One fitter hangs the charger, 2.6 kg without its fixed 5 m lead, on this plate with one hand, then locks it. Datum: the case's centreline, lower edge and back face.

- Case: four studs at (±48, 115) and (±48, 265). Each has a 7 mm shoulder, 2.5 mm long, then an 11 mm head that ends 5.2 mm behind the case.
- Lock: an M4 thread faces down at height 30, on the centreline, 7 mm ahead of the case's back. The bay round it is open below and behind, and free from x = -22 to 17 for 26 mm forward.
- The case is 110 mm deep and must stay within 140 mm of the wall.
- Worst load: 100 N away from the wall on the parked plug, 228 mm right of centre. Levered over the studs, that is 100 × 276 / 96 = 290 N on the right-hand pair.
- It must not lift off without a tool.
- Masonry walls, outdoors, for many years.
- 20,000 a year.

Hanging by one hand means keyholes. A 15 mm eye passes the 11 mm stud head easily, and the case then drops 12 mm into slots 8 mm wide, which the heads cannot leave.

The heads need room behind the sheet, so the plate is bent to a hat section. Its middle lies on the wall and the front of its wings stands 16 mm off, leaving 10.8 mm behind the heads. The case's front then comes to 126 mm.

The middle runs on downward as a strip 30 mm wide and turns forward in the case's bay. An M4 screw through this foot stops the case from being lifted the 12 mm that would free it.

Galvanised steel, 2 mm thick, fits the studs' 2.5 mm shoulders and stands the weather. At this volume it is blanked and pierced in a die, then bent. All holes stay at least 4.5 mm clear of the bends, so they keep their shape. Five 5.5 mm holes take the wall screws.

CAD program (build123d, mm):

```python
"""Wall plate."""

from build123d import *

BAY_Y = 30
LOCK_Z = 7
STUDS = [(x, y) for x in (-48, 48) for y in (115, 265)]
SHEET, STAND_OFF, WEB, WING, TAIL = 2, 16, 33, 62, 15  # the last three are half widths, WEB to the middle of the sheet
PLATE_Y, FLANGE_Y, FLANGE_Z = (97, 295), BAY_Y - SHEET / 2 - 0.15, 16
KEY_DROP, KEY_HOLE, KEY_SLOT, STUD_D = 12, 15, 8, 7
KEY_PLAY = (KEY_SLOT - STUD_D) / 2
WALL_SCREWS, WALL_HOLE, LOCK_HOLE = [(0, 60), *((x, y) for x in (-22, 22) for y in (120, 270))], 5.5, 5.2
CUT = Mode.SUBTRACT


def shifted(spots, origin):
    return [(x + origin[0], y + origin[1]) for x, y in spots]


back, middle = -STAND_OFF + SHEET / 2, 1.5 * SHEET
with BuildPart() as plate:
    with BuildSketch(Plane.XZ.offset(-PLATE_Y[0])):
        with BuildLine():
            FilletPolyline((-WING, -SHEET / 2), (-WEB, -SHEET / 2), (-WEB, back), (WEB, back), (WEB, -SHEET / 2), (WING, -SHEET / 2), radius=middle)
        trace(line_width=SHEET)
    extrude(amount=PLATE_Y[1] - PLATE_Y[0], dir=(0, 1, 0))
    with BuildSketch(Plane.YZ):
        with BuildLine():
            FilletPolyline((PLATE_Y[0], back), (FLANGE_Y, back), (FLANGE_Y, FLANGE_Z), radius=middle)
        trace(line_width=SHEET)
    extrude(amount=TAIL, both=True)
    fillet([e for e in plate.edges().filter_by(Axis.Z) if abs(e.center().X) > WING - 1] + list(plate.edges().filter_by(Axis.Y).group_by(Axis.Z)[-1]), 5)
    fillet([e for e in plate.edges().filter_by(Axis.Z) if abs(abs(e.center().X) - TAIL) < 0.1 and e.center().Y > PLATE_Y[0] - 1], 3)
    with BuildSketch():
        with Locations(shifted(STUDS, (0, KEY_DROP))):
            Circle(KEY_HOLE / 2)
        with Locations(shifted(STUDS, (0, KEY_DROP / 2 + KEY_PLAY))):
            SlotCenterToCenter(KEY_DROP, KEY_SLOT, rotation=90)
        with Locations(WALL_SCREWS):
            Circle(WALL_HOLE / 2)
    extrude(amount=-STAND_OFF, mode=CUT)
    with Locations((0, BAY_Y, LOCK_Z)):
        Cylinder(LOCK_HOLE / 2, 6, rotation=(90, 0, 0), mode=CUT)

result = plate.part
```
